A belt conveyor stands on four of these, one under each side rail at two places, so 800 are needed a year. Measured from the floor, the rail's flat underside is at 570 mm; it is 35 mm wide and has an 8 mm T-slot along its middle. A levelling foot with an M8 stud carries the lower end at 50 mm, and its stud reaches 25 mm further up. A 30 mm square cross tie with 8 mm T-slots meets the inner face, centred at 101 mm. The conveyor and its load weigh about 69 kg, and on an uneven floor two feet may carry it all, 340 N each. It stands in a dry workshop.

The leg fills the height between foot and rail: 570 − 50 = 520 mm. Load hardly matters. A 30 × 30 slotted profile has about 364 mm² of metal, so 340 N gives under 1 MPa. What counts is a stiff joint at each end and no welding.

Extruded 6063 with an 8 mm slot on every face takes the same hammer nuts as rail and tie. Corner brackets can then sit on any side, and the tie's height is set at assembly with no cross holes to drill.

The profile's central hole is 6.8 mm, the tapping size for M8. The foot's thread is therefore cut straight into it, 35 mm deep, which leaves 10 mm beyond the stud for lowering the conveyor. After sawing, that thread is the only machining. Anodising keeps the surface clean.

The part in OpenSCAD (millimetres):

```openscad
// Leg. z = 0 is its lower end, 50 mm above the floor; z points up.

$fn = 96;
eps = 0.01;

SIDES = [-1, 1];

M8 = 8;
M8_DEPTH = 35;

// slot 8, series 30
SLOT_MOUTH = 8.2;
SLOT_LIP = 2.2;
SLOT_WIDE = 16.4;
SLOT_SHOULDER = 5.2;
SLOT_DEEP = 9;
SLOT_FLOOR = 8.8;

RAIL_Z = 600;
RAIL_H = 60;
RAIL_UNDER = RAIL_Z - RAIL_H / 2;
PROFILE = 30;
PROFILE_PORT = 6.8;  // also the tapping size of M8
PROFILE_R = 2;
CORNER_PORT = 3.4;
CORNER_AT = 11.6;
LEG_Z = 50;
LEG_L = RAIL_UNDER - LEG_Z;

// A T-slot that opens towards +x, with its mouth at x = 0.
module slot() {
    polygon([
        [1, SLOT_MOUTH / 2],
        [-SLOT_LIP, SLOT_MOUTH / 2],
        [-SLOT_LIP, SLOT_WIDE / 2],
        [-SLOT_SHOULDER, SLOT_WIDE / 2],
        [-SLOT_DEEP, SLOT_FLOOR / 2],
        [-SLOT_DEEP, -SLOT_FLOOR / 2],
        [-SLOT_SHOULDER, -SLOT_WIDE / 2],
        [-SLOT_LIP, -SLOT_WIDE / 2],
        [-SLOT_LIP, -SLOT_MOUTH / 2],
        [1, -SLOT_MOUTH / 2]
    ]);
}

module profile() {
    difference() {
        offset(r = PROFILE_R)
            square(PROFILE - 2 * PROFILE_R, center = true);

        for (angle = [0, 90, 180, 270])
            rotate(angle)
                translate([PROFILE / 2, 0])
                    slot();

        circle(d = PROFILE_PORT);

        for (i = SIDES, j = SIDES)
            translate([i * CORNER_AT, j * CORNER_AT])
                circle(d = CORNER_PORT);
    }
}

difference() {
    linear_extrude(height = LEG_L)
        profile();

    // M8 thread in the lower end
    translate([0, 0, -eps])
        cylinder(d = M8, h = M8_DEPTH + eps);
}
```
